The front cover of a wall-mounted inverter has a display behind a small smoked window. This frame fills the cover's opening, carries the window and hides the display's surround. It faces rain and sun, and its joints must keep water out.

Datum: the opening's centre, and the cover's back face.
- Opening 67.8 x 56.8 with 1.6 corner radii, in a 2.5 mm wall. The frame's front is flush with the wall's.
- Visible display area 52 x 35.5, centred 6 below the datum.
- Window 57 x 40.5 x 2, fitted from behind. A gate stub up to 0.6 long and 6 wide may stand at the middle of either short side.
- The display's front lies 1.4 behind the cover's back face.
- A rib behind the cover begins 30.6 below the datum.
- 30,000 frames a year.

I mould the frame in black PC-ABS V0, in its light-stabilised grade because plain PC-ABS grows brittle in the sun, and bond it in from behind, so no fastener shows.

The body is 67.5 x 56.5 and 2.5 thick. It fills the opening with 0.15 to spare on each side and ends flush. Behind it a flange of 72.5 x 61 laps the cover by at least 2.1 all round, which gives the adhesive a continuous band against water. Downward it stops 30.5 from the centre, just short of the rib. At 1.2 thick it stays 0.2 clear of the display.

The visible opening matches the display's 52 x 35.5 and sits 6 low, as the display does. Behind it a seat of 57.2 x 40.7 takes the window with 0.1 round it. The ledge in front is 1.25 thick and overlaps the pane by 2.5, enough for a glue line.

Both short sides of the seat are relieved by another 0.6 over a width of 8. The window's gate stub then needs no trimming, and the pane fits either way round.

The part in CadQuery (millimetres):

```python
"""Bezel."""

import cadquery as cq

GATE_ROOM = 0.6  # depth of the relief that takes the stub of the window's gate
WALL = 2.5
WINDOW, WINDOW_Z, CONTROLS_R = (67.5, 56.5), 292, 1.5
SCREEN, SCREEN_Z = (52, 35.5), 286
BEZEL_FLANGE = (72.5, 61, 2)
BEZEL_FLANGE_T = 1.2
PANE_LAP = 2.5
PANE_GATE = 6


def slab(w, h, r, start, end, at=(0, 0)):
    return (
        cq.Workplane("XY", origin=(*at, start))
        .box(w, h, end - start, centered=(True, True, False))
        .edges("|Z")
        .fillet(r)
    )


def screen(start, end, grow=0):
    return slab(SCREEN[0] + 2 * grow, SCREEN[1] + 2 * grow, 0.5 + grow, start, end, (0, SCREEN_Z - WINDOW_Z))


def pane_seat(start, end):
    """Takes the window either way round, with room for the stub of its gate"""
    gate_w = SCREEN[0] + 2 * (PANE_LAP + 0.1 + GATE_ROOM)
    return screen(start, end, PANE_LAP + 0.1).union(
        slab(gate_w, PANE_GATE + 2, 0.5, start, end, (0, SCREEN_Z - WINDOW_Z))
    )


result = (
    slab(*WINDOW, CONTROLS_R, 0, WALL)
    .union(slab(*BEZEL_FLANGE, -BEZEL_FLANGE_T, 0))  # bonded flange
    .cut(screen(0, WALL))
    .cut(pane_seat(-BEZEL_FLANGE_T, WALL / 2))
)
```
